- Sits between a roller's end bearing and the tab that carries it, and passes on both the load and the clamping force.
- Datum: the bearing's outer face, positive toward the tab.
- Bearing: bore 6 mm; its inner ring is 8.2 mm across at the face. Only that ring may be touched. A shim, nominally 0.1 mm, lies on it.
- Axle: a tube 5.97 mm outside, ending at 5.5 mm. It must never take the clamping force in place of the ring.
- Tab: aluminium, with a pocket 8.1 mm wide; mouth at 5.5 mm, floor at 7 mm. The pocket is open to the wheel's rim, and the roller slides in from there with this part already on its axle.
- An M4 screw passes through all of them and clamps with 2.6 kN.
- Radial load 1.1 kN at the peak.
- Open to splashes; 9,600 a year.

A plain ring would press on the tab's aluminium with its narrow wall alone, at about 150 MPa. A cap's floor spreads the clamping force over 31 mm², about 85 MPa. The cap slips over the axle and enters the pocket with its own outside.

At 8 mm it stays on the bearing's inner ring and fits the pocket with 0.1 mm of play. Its length of 6.87 mm leaves 0.03 mm to the pocket's floor over the nominal shim.

The counterbore is 6 mm, and the floor 1.2 mm thick with a 4.2 mm hole for the screw. Inside, 0.27 mm stays free beyond the axle's end, so the clamping force runs through the wall to the ring. On 22 mm² of wall, 2.6 kN makes 118 MPa.

With thousands needed a year, the cap is made from free-cutting bar: drilled, counterbored and parted off, with one face finished afterwards. Black zinc keeps rust away.

CAD program (FreeCAD, mm):

```python
"""Roller spacer.

z = 0 is its open end, which lies on the shim, 0.1 mm beyond the bearing's outer face; +Z points toward the tab.
TAB_IN and the places ending in _AT are measured from the roller's middle. The sleeve is the roller's axle.
"""

import FreeCAD as App
import Part
from FreeCAD import Vector

ROLLER_L = 65
ROLLER_BEARING = (6, 13, 5)  # 686-2RS: bore, outside, width
ROLLER_BEARING_SUNK = 1.5
SLEEVE_BORE = 4.2
TAB_IN = 36.5
SPACER_D, SPACER_FLOOR = 8, 1.2  # a cap on each end of the sleeve; the nut clamps caps, shims, inner rings and sleeve
SEAT_DEEP = 1.5
SEAT_PLAY = 0.03
ROLLER_SHIM = (ROLLER_BEARING[0], SPACER_D, 0.1)  # under each cap; its thickness is chosen at assembly, so that the roller fills the room between its tabs
ROLLER_SHIM_AT = ROLLER_L / 2 - ROLLER_BEARING_SUNK
SPACER_AT = ROLLER_SHIM_AT + ROLLER_SHIM[2]
SPACER_L = TAB_IN + SEAT_DEEP - SEAT_PLAY - SPACER_AT

spacer = Part.makeCylinder(SPACER_D / 2, SPACER_L)
rims = [e for e in spacer.Edges if isinstance(e.Curve, Part.Circle)]
spacer = spacer.makeChamfer(0.2, rims)
spacer = spacer.cut(Part.makeCylinder(ROLLER_BEARING[0] / 2, SPACER_L - SPACER_FLOOR))
spacer = spacer.cut(Part.makeCylinder(SLEEVE_BORE / 2, SPACER_L + 2, Vector(0, 0, -1)))

result = spacer
Part.show(result)
```
